This upright side plate of a compactor's exciter housing stands on a bent sole whose upper face runs through (x, z) = (−264, 41), (−178, 10), (176, 10), (270, 39) and (333, 143) mm, with 25 mm bend radii, x forward and z up from a point on the sole's underside near the middle of its flat. Centred at (142, 88) it carries a bearing cap with a 100 mm press spigot, a 140 mm flange and six M8 screws with a sealing patch on a 120 mm circle, whose holes open into the oil, in line with a cap in the opposite plate, and closes an oil-filled tube of 140 mm outside diameter. Three arms are welded to its outer face at x = −245, −170 and 245, with ribs up to z = 95, and a cover to its inner face up to z = 168; the cap brings 10 kN that turns at 90 Hz, and 400 are needed a year.

The plate must weld to everything round it and still hold a bearing cap true. I take 12 mm S355, laser-cut, and finish the bore after welding, in one clamping with the opposite wall's.

The lower edge follows the sole, from 1 mm short of its rear end to halfway up the front lip, so the wall also works as a rib. The top is at 174, which leaves a 6 mm ledge above the cover for its weld. At the rear the edge falls to 95; at the rearmost arm it is still about 99, above the rib.

A seat of 141 mm is faced 1 mm deep for the cap's flange. Its lowest point is 7.5 mm above the sole, clear of the corner. The remaining 11 mm gives the M8 threads 1.4 diameters, and the spigot presses on it with 10,000 / (100 × 11) = 9 MPa.

The part in CadQuery (millimetres):

```python
"""Left wall, seen from outside: x runs to the rear, y up from the sole's underside, z outward from the wall's inner face."""

from math import cos, radians, sin
import cadquery as cq


def polar(start, length, angle):
    return start[0] + length * cos(radians(angle)), start[1] + length * sin(radians(angle))


SOLE_T = 10
SOLE_R = 25
HEEL_X = -178
HEEL_L = 92
HEEL_ANGLE = 20
TOE_X, RAMP_L, RAMP_ANGLE = 176, 98, 17
LIP_L = 122
LIP_ANGLE = 59
HEEL, TOE = (HEEL_X, SOLE_T), (TOE_X, SOLE_T)
NOSE = polar(TOE, RAMP_L, RAMP_ANGLE)
EXCITER_X, EXCITER_Z = 142, 88
WALL_T = 12
WALL_REAR_Z = 95
WALL_TOP, WALL_BORE, CROWN = 174, 100, 45
SEAT_D, SEAT_DEPTH = 141, 1  # the caps' seats, faced after welding
CAP_PCD = 120
CAP_SCREWS = 6


def wall_outline(hand):
    """Seen from outside: hand is 1 on the right of the machine, -1 on the left."""
    rear, front = polar(HEEL, HEEL_L - 1, 180 - HEEL_ANGLE), polar(NOSE, LIP_L / 2, LIP_ANGLE)
    points = [
        rear, HEEL, TOE, NOSE, front,
        (EXCITER_X + CROWN, WALL_TOP), (EXCITER_X - CROWN, WALL_TOP), (rear[0], WALL_REAR_Z),
    ]
    return [(hand * x, y) for x, y in points]


hand = -1
exciter = (hand * EXCITER_X, EXCITER_Z, WALL_T)

wall = cq.Workplane("XY").polyline(wall_outline(hand)).close().extrude(WALL_T)

# heel, toe and nose
wall = wall.edges("|Z").filter(lambda e: e.Center().y < NOSE[1] + 1).fillet(SOLE_R)

# crown and the top of the rear edge
wall = wall.edges("|Z").filter(lambda e: e.Center().y > WALL_REAR_Z - 1).fillet(WALL_T / 2)

result = (
    wall.faces(">Z").workplane(origin=exciter)
    .cboreHole(WALL_BORE, SEAT_D, SEAT_DEPTH)
    .faces(">Z").workplane(origin=exciter)
    .polarArray(CAP_PCD / 2, 0, 360, CAP_SCREWS)
    .hole(8)
)
```
